This part guides the top end of a vertical screw where it leaves a worm gearbox. The screw sets the bending depth of a press brake.

Requirements, with heights from the top of the gearbox's boss:

- The boss has a 46 mm hole. It opens into a bearing pocket 32.8 mm down, and nothing may stand out into that pocket.
- The boss's top is flat and 130 mm in diameter.
- The screw's journal is 39.94 mm in diameter and ends 5 mm above the boss.
- The worm gear pushes the screw sideways with 3.3 kN at most.
- The screw turns at up to 28 rpm, in short moves, in grease.
- Other bearings take the thrust. This part must take none.
- Yearly need: 300.

A slow journal under a side load suits a plain bearing, so this is a flanged bush turned from CuSn12 bronze, which runs well on steel with grease.

The body is 46.05 mm in diameter and is pressed into the 46 mm hole. A 2 mm taper at its end leads it in. The bore is turned to 40.06 mm. Pressing closes it by 0.05 mm at most, so at least 0.07 mm of play remains on the journal.

The 56 mm flange lands on the boss and sets the depth. The 30 mm body then ends 2.8 mm short of the bearing pocket. The flange is 5 mm thick, so the bore supports the journal right up to its end. Over about 33 mm of contact the pressure is 3,300 / (40 × 33) = 2.5 MPa.

No face of the bush meets a shoulder on the screw, so it takes no thrust.

The part in build123d (millimetres):

```python
"""Worm box bush. z = 0 is the boss's top, and z points down into its hole."""

from build123d import *

BUSH_FLANGE = 5
THRUST_BEARING = (40, 68, 19)
BOX_BUSH_L = 30
BOX_BUSH_RIM = 56
BOX_BUSH_D = 46
SCREW_JOURNAL = THRUST_BEARING[0]


def outline(corners):
    """A face from corners (u, v), or (u, v, radius) where one is rounded."""
    with BuildSketch(mode=Mode.PRIVATE) as shape:
        with BuildLine():
            Polyline(*[c[:2] for c in corners], close=True)
        make_face()
        for u, v, radius in [c for c in corners if len(c) == 3]:
            fillet(shape.vertices().sort_by_distance((u, v, 0))[0], radius)
    return shape.sketch


def turned(profile, mode=Mode.ADD, start=0, sweep=360):
    """Revolves corners (r, z) about z."""
    revolve(Rot(0, 0, start) * (Plane.XZ * outline(profile)), axis=Axis.Z, revolution_arc=sweep, mode=mode)


bore = SCREW_JOURNAL + 0.06
outside = BOX_BUSH_D + 0.05
length = BOX_BUSH_L
flange = BOX_BUSH_RIM
thick = BUSH_FLANGE

r, seat = bore / 2, outside / 2
with BuildPart() as bush:
    turned([(r + 1, -thick), (flange / 2, -thick), (flange / 2, 0), (seat, 0), (seat, length - 2), (seat - 0.6, length), (r, length), (r, 1 - thick)])

result = bush.part
```
